This is the large gear on the leadscrew of a micro servo. It takes the motor's speed down by about 4.4 and must weigh next to nothing.

Take the front face of the screw's 1.6 mm collar as datum; the gear goes on from the front and stops there. Ahead of it the screw is 1.27 mm in diameter for 1.7 mm, with knurl crests of 1.35 mm from 0.2 to 1.3 mm. The mating pinion has 9 teeth, module 0.22, 20 degrees, shift +0.4, tip diameter 2.55 mm. It covers the space from 0.4 mm behind the datum to 1.6 mm ahead, with its axis 5.42 mm away. The bay floor is 5.15 mm from the screw axis.

Torque reaches 1.3 mN m and speed 12,500 rpm, in both directions. The air may be damp. We build 50,000 a year.

9 x 4.4 gives 40 teeth. A shift of -0.35 answers the pinion's +0.4 and suits the 5.42 mm centres. At 9.2 mm across, the wheel clears the floor by 0.55 mm.

The tooth force is only 1.3 / 4.4 = 0.3 N, so moulded PA6 with a 0.8 mm face is enough. The hub is longer, 1.4 mm, to cover the whole knurl and hold the thin rim square. It is 3 mm across and stops against the collar.

The bore is 1.26 mm, -0.04 / +0.05. At its widest, 1.31 mm, the 1.35 mm crests still bite. A 0.1 mm chamfer at the hub end starts the press fit.

Three windows between hub and rim leave spokes 1.8 mm wide and take out about 10 cubic millimetres of plastic that the motor would otherwise have to spin up. A dimple 0.08 mm deep on one spoke keeps the gate mark below the face.

CAD program (build123d, mm):

```python
"""Wheel. z = 0 is its toothed front face and z runs back toward the collar; the hub's end at z = 1.4 lies on the datum."""

import math
from build123d import *

MOTOR_X = -5.42  # the gears' centre distance
MODULE, PRESSURE_ANGLE, BACKLASH, TIP_CLEAR, ROOT_ROUND = 0.22, 20, 0.045, 0.07, 0.04
WHEEL_D, PINION_D = 9.2, 2.55
WHEEL_TEETH = 40
WHEEL_SHIFT = -0.35
WHEEL_FACE = 0.8
HUB_D, HUB_L, WINDOW_D, SPOKES, SPOKE_W = 3, 1.4, 6, 3, 1.8
DIMPLE_D, DIMPLE_AT, DIMPLE_DEEP = 0.9, 2.65, 0.08
TIP_CHAMFER = 0.1
WHEEL_BORE = 1.26
BASE = (Align.CENTER, Align.CENTER, Align.MIN)


def gear_outline(teeth, outside_d, shift, mate_d):
    """Involute teeth, with roots that clear the mate's tips; the first points along +x."""
    alpha = math.radians(PRESSURE_ANGLE)
    pitch_r = MODULE * teeth / 2
    base_r, tip_r, root_r = pitch_r * math.cos(alpha), outside_d / 2, -MOTOR_X - mate_d / 2 - TIP_CLEAR
    thick = MODULE * (math.pi / 2 + 2 * shift * math.tan(alpha)) - BACKLASH / 2
    involute = lambda a: math.tan(a) - a
    half = lambda r: thick / (2 * pitch_r) + involute(alpha) - involute(math.acos(min(base_r / r, 1)))
    polar = lambda r, a: (r * math.cos(a), r * math.sin(a))
    foot_r = root_r + ROOT_ROUND
    start = max(base_r, foot_r)
    radii = [start + (tip_r - start) * f for f in (0, 0.15, 0.4, 0.7, 1)]
    step = 2 * math.pi / teeth
    with BuildLine() as tooth:
        for side in (-1, 1):
            Spline([polar(r, side * half(r)) for r in radii])
            if foot_r < base_r:
                Line(polar(foot_r, side * half(start)), polar(start, side * half(start)))
        ThreePointArc(polar(tip_r, -half(tip_r)), (tip_r, 0), polar(tip_r, half(tip_r)))
        ThreePointArc(polar(foot_r, half(start)), polar(root_r, step / 2), polar(foot_r, step - half(start)))
    with BuildSketch() as outline:
        make_face([edge.rotate(Axis.Z, 360 * k / teeth) for k in range(teeth) for edge in tooth.edges()])
    return outline.sketch


with BuildPart() as wheel:
    extrude(gear_outline(WHEEL_TEETH, WHEEL_D, WHEEL_SHIFT, PINION_D), amount=WHEEL_FACE)
    with BuildSketch():
        Circle(WINDOW_D / 2)
        Circle(HUB_D / 2, mode=Mode.SUBTRACT)
        with PolarLocations(WINDOW_D / 2, SPOKES):
            Rectangle(WINDOW_D, SPOKE_W, mode=Mode.SUBTRACT)
    extrude(amount=WHEEL_FACE, mode=Mode.SUBTRACT)
    Cylinder(HUB_D / 2, HUB_L, align=BASE)
    Hole(WHEEL_BORE / 2)
    chamfer(wheel.edges().group_by(Axis.Z)[-1].sort_by(SortBy.RADIUS)[0], TIP_CHAMFER)
    with Locations((DIMPLE_AT, 0)):
        Cylinder(DIMPLE_D / 2, DIMPLE_DEEP, align=BASE, mode=Mode.SUBTRACT)

result = wheel.part
```
